- Sliding bolt that locks a towing head into its socket; one at each end of the head, 100 a year.
- Socket window: 37 mm wide, 21 mm high.
- Guide: an acetal channel 36.3 mm wide and 64 mm long, closed above by a metal plate, 20.25 mm high inside. The window is just beyond its end.
- Travel: 25 mm.
- Nose: a separate printed cap with a spigot 10 mm across and 6 mm long.
- Drive: a small actuator, 42 N at most, with an 8 mm rod that has a 4.2 mm cross hole. It must not feel the towing load.
- Load: 700 N up or down at the window.
- Grit and rain; it must also slide when pushed in by hand.

The window and channel leave little choice of section, so the bolt is 36 by 20 mm. At that size 700 N on a lever of some 15 mm bends it with only about 4 MPa, and 6061 is ample. Wear matters more: I mill it and hard-anodise it, to slide on acetal with grit about.

It is 63 mm long. Run out, it still has 40 mm in the channel, well over the part that stands free, so it neither tips nor jams.

The rear end has a 9 mm hole for the 8 mm rod. The 0.5 mm of play all round lets the bolt settle in its channel under load without bending the actuator. A 4 mm pin, pressed through the bolt 9 mm from its end, passes through the rod and transmits the 42 N. The front end has a 10.4 mm hole, 8 mm deep, into which the cap's spigot is glued.

The part in CadQuery (millimetres):

```python
"""Latch bolt."""

import cadquery as cq

HEAD_Z = (292, 350, 380)
HEAD_WALL = 3
PLATE_T = 5
BOLT_W = 36
BOLT_H = 20
BOLT_TIP = -168
BOLT_L = 70
BOLT_CAP = 7
LATCH_PIN_Y = -107
PUSHER_ROD = 8
PIN_PRESS = 0.02
PLATE_Z = HEAD_Z[2] - HEAD_WALL - PLATE_T

BOLT_NECK, BOLT_REAR, BOLT_TOP = BOLT_TIP + BOLT_CAP, BOLT_TIP + BOLT_L, PLATE_Z - 0.2
BOLT_MID, CAP_SPIGOT = BOLT_TOP - BOLT_H / 2, (10, 6)


def drill(y, way, d, depth):
    r = d / 2
    return (
        cq.Workplane("YZ", origin=(0, y, BOLT_MID))
        .polyline([(0, 0), (0, r), (way * depth, r), (way * (depth + 0.6 * r), 0)])
        .close()
        .revolve(360, (0, 0), (1, 0))
    )


result = (
    cq.Workplane("XY", origin=(0, BOLT_NECK, BOLT_TOP - BOLT_H))
    .box(BOLT_W, BOLT_REAR - BOLT_NECK, BOLT_H, centered=(True, False, False))
    .faces(">Z")
    .workplane(origin=(0, LATCH_PIN_Y, BOLT_TOP))
    .cskHole(4 - PIN_PRESS, 4.6, 90)
    .cut(drill(BOLT_REAR, -1, PUSHER_ROD + 1, 16))
    .cut(drill(BOLT_NECK, 1, CAP_SPIGOT[0] + 0.4, CAP_SPIGOT[1] + 2))
)
```
